- Small pulley on the motor that turns a robot vacuum's laser scanner.
- The scanner turns at 300 rpm and has a belt line of 60 mm; the motor should run near 1,640 rpm.
- Round rubber belt, 1.5 mm thick and 216 mm long when slack. The axes are 53 mm apart.
- Motor's shaft: 2 mm in diameter, knurled. With the motor's mounting face as datum, the shaft ends at 8 mm and the belt runs at 5.4 mm.
- The base plate's top lies at 2 mm, and a wall stands 12.3 mm from the shaft. On the plate stand the heads of the motor's two screws, 4 mm in diameter, with their tops at 3.6 mm and their middles 8.5 mm from the shaft.
- Peak torque at the scanner: 0.015 N·m.
- Must run quietly for years; 200,000 a year.

The speeds ask for 1,640 / 300 = 5.5:1, so the belt line is 11 mm in diameter. The belt's path is then 229 mm, which stretches it by 6 percent and keeps it tight without a tensioner.

At the peak the belt pulls with only 0.015 / 0.03 = 0.5 N. A plastic pulley is enough, and moulded acetal runs smoothly and grips a shaft well. The bore of 1.96 mm is a press fit on the 2 mm shaft, so no screw can unbalance it.

The groove narrows from 2.4 mm at its mouth to 1 mm at its root, which centres the round belt. The flanges stand 0.7 mm outside the belt line and keep the belt in place. The pulley is 4.4 mm high, from 3.2 to 7.6 mm, clear of the plate and inside the shaft's end. Its lower flange starts below the tops of the screw heads and passes them at 8.5 - 2 - 6.2 = 0.3 mm, so it can't be made wider. Two slides form the groove.

CAD program (build123d, mm):

```python
"""Scanner pulley. The motor's mounting face lies at z = 61, so the belt runs at z = 66.4."""

from build123d import *

SCAN_BELT = 66.4
SCAN_PULLEYS = (60, 11)
BELT_D = 1.5


def polygon(*corners):
    """Corners (x, y), or (x, y, radius) where one is rounded."""
    with BuildSketch() as sketch:
        with BuildLine():
            Polyline(*[c[:2] for c in corners], close=True)
        make_face()
        for x, y, radius in (c for c in corners if len(c) > 2):
            fillet(sketch.vertices().sort_by_distance((x, y, 0))[0], radius)
    return sketch.face()


def turned(*profile, at=(0, 0), first=90, last=450):
    """A profile of (r, z) turned about an upright axis, from one bearing to another."""
    return Pos(*at) * Rot(0, 0, first - 90) * Solid.revolve(Plane.XZ * polygon(*profile), last - first, Axis.Z)


def belt_groove(diameter):
    root, flange = diameter / 2 - BELT_D / 2, diameter / 2 + 0.7
    return [(flange, SCAN_BELT - 2.2), (flange, SCAN_BELT - 1.2), (root, SCAN_BELT - 0.5), (root, SCAN_BELT + 0.5), (flange, SCAN_BELT + 1.2)]


groove = belt_groove(SCAN_PULLEYS[1])
with BuildPart() as pulley:
    add(turned((0.98, SCAN_BELT - 2.2), *groove, (groove[0][0], SCAN_BELT + 2.2), (0.98, SCAN_BELT + 2.2)))

result = pulley.part
```
